Control electronics ride in a weatherproof box on a robot's side ledge. This part holds them; a removable hood closes over it. Origin: x rearward from the robot's mid-length, z above the road, depth outward from the part's back face.
- Hood: inside x −518 to 410, up to z 596, inner face at depth 62. It carries 6 mm foam, which seals at 4 mm. At the top its 2 mm rear lip hooks over this part and reaches down behind the back to z 582; the hood swings on it.
- Feet: tops at z 479.5, M6 at depth 31, x −480, −225, 30, 252
- Cables: from behind, in sealing grommets for 30 mm holes at the same x, z 523
- Units at z 535, up to 42 deep, each on two M4 screws: x −400 and 165 (104 apart), x 334 (114 apart)
- Circuit board: M3 on 130 × 80, centred at x −120, z 535
- Hood posts: M5 studs at x −262 and 89, z 492
- Rain to IP54; no more than 2 mm may project behind; 40 yearly

Foam needs one continuous edge to press on, so the part is a tray with all four rims the same height. The hood's face is at 62 mm and the foam should end at 4, which makes the rims 58 mm deep.

The tray is 918 × 112.5 mm. That leaves 5 mm at each end and about 4 mm above, so the hood can swing off without catching.

I laser cut and fold 2 mm 5052 aluminium. It is light for a box that stands on a ledge, and spreads the units' heat over the whole back. The corners have relief holes and narrow gaps from folding; sealant fills them after coating.

Only 2 mm may stick out behind, so all fixings are pressed in: six clinch nuts for the units, four standoffs for the board, two studs for the hood's posts. Four more studs in the bottom rim go down through the feet. Four 30 mm holes take the grommets.

The model, in CadQuery:

```python
"""Case back. A sealed tray, drawn lying on its back; its y is the robot's height."""

import cadquery as cq

SIDES = (-1, 1)
LEDGE_Z = 475
SKIN = 1.5  # the ledge's cover sheet; the feet stand on the sheet below it
LEDGE_SCREW_Y = 305
CASE_X, CASE_Y, CASE_H = (-520, 412), (-338, -274), 123
CASE_T = 2
CASE_TOP = LEDGE_Z + CASE_H
CASE_FOOT = 6  # it stands on spacers, and the ledge's cover sheet slides out from under it
CASE_BACK_X, CASE_BACK_Z = (CASE_X[0] + 7, CASE_X[1] - 7), (LEDGE_Z - SKIN + CASE_FOOT, CASE_TOP - 6)
CASE_GASKET_GAP = 4
CASE_PORT_X, CASE_PORT_Z, CASE_PORT_D = (-480, -225, 30, 252), 523, 30  # cable ports, each over a foot
LATCH_X, LATCH_Z = (-262, 89), 492
CASE_MID = 535  # height of the electronics
CASE_UNITS = {"Safety relay": (-400, 90, 80, 30), "RTK receiver": (165, 90, 75, 30), "Computer": (334, 100, 95, 42)}  # x, length, width, height
BOARD_X = -120
BOARD_HOLES = (130, 80)
EAR = 14
CLINCH = {4: (5.4, 7.9, 2), 5: (6.4, 8.7, 2), 6: (8.7, 11, 4)}  # shank, body, height
STANDOFF_D = 4.2


def grid(dx, dy):
    return [(x, y) for x in (-dx / 2, dx / 2) for y in (-dy / 2, dy / 2)]


def ears(length):
    return [side * (length + EAR) / 2 for side in SIDES]


def channel(width, length, height, t):
    """A floor with rims folded up along its two y edges; the bends stop short of the rims' ends."""
    gap = t + 0.2
    bend = length - 2 * (gap + 2 * t)  # corner relief
    up = (True, True, False)
    inside = (
        cq.Workplane("XY", origin=(0, 0, t))
        .box(width - 2 * t, bend, height, centered=up)
        .edges("|Y and <Z")
        .fillet(t)
    )
    rims = (
        cq.Workplane("XY", origin=(0, 0, 2 * t))
        .pushPoints([(side * (width - t) / 2, 0) for side in SIDES])
        .rect(t, length - 2 * gap)
        .extrude(height - 2 * t)
    )
    return (
        cq.Workplane("XY")
        .box(width, bend, height, centered=up)
        .edges("|Y and <Z")
        .fillet(2 * t)
        .cut(inside)
        .union(rims)
    )


def tray(xs, ys, height, t):
    """A rectangle with rims folded up to the height given."""
    # Where a tray is a box or its lid, the corners are filled with sealant after coating
    dx, dy = xs[1] - xs[0], ys[1] - ys[0]
    return (
        channel(dx, dy, height, t)
        .union(channel(dy, dx, height, t).rotate((0, 0, 0), (0, 0, 1), 90))
        .translate((sum(xs) / 2, sum(ys) / 2, 0))
    )


def punches(points, d):
    """Round holes through the back."""
    return cq.Workplane("XY").pushPoints(points).circle(d / 2).extrude(CASE_T)


deep = CASE_Y[1] - CASE_Y[0] - CASE_T - CASE_GASKET_GAP
floor_holes = (
    cq.Workplane("XZ", origin=(0, CASE_BACK_Z[0], 0))
    .pushPoints([(x, CASE_Y[1] + LEDGE_SCREW_Y) for x in CASE_PORT_X])
    .circle(6 / 2)
    .extrude(-CASE_T)
)
case = (
    tray(CASE_BACK_X, CASE_BACK_Z, deep, CASE_T)
    .cut(punches([(x, CASE_PORT_Z) for x in CASE_PORT_X], CASE_PORT_D))
    .cut(punches([(x + ear, CASE_MID) for x, length, *_ in CASE_UNITS.values() for ear in ears(length)], CLINCH[4][0]))
    .cut(punches([(BOARD_X + x, CASE_MID + z) for x, z in grid(*BOARD_HOLES)], STANDOFF_D))
    .cut(punches([(x, LATCH_Z) for x in LATCH_X], 5))
    .cut(floor_holes)
)

result = case
```
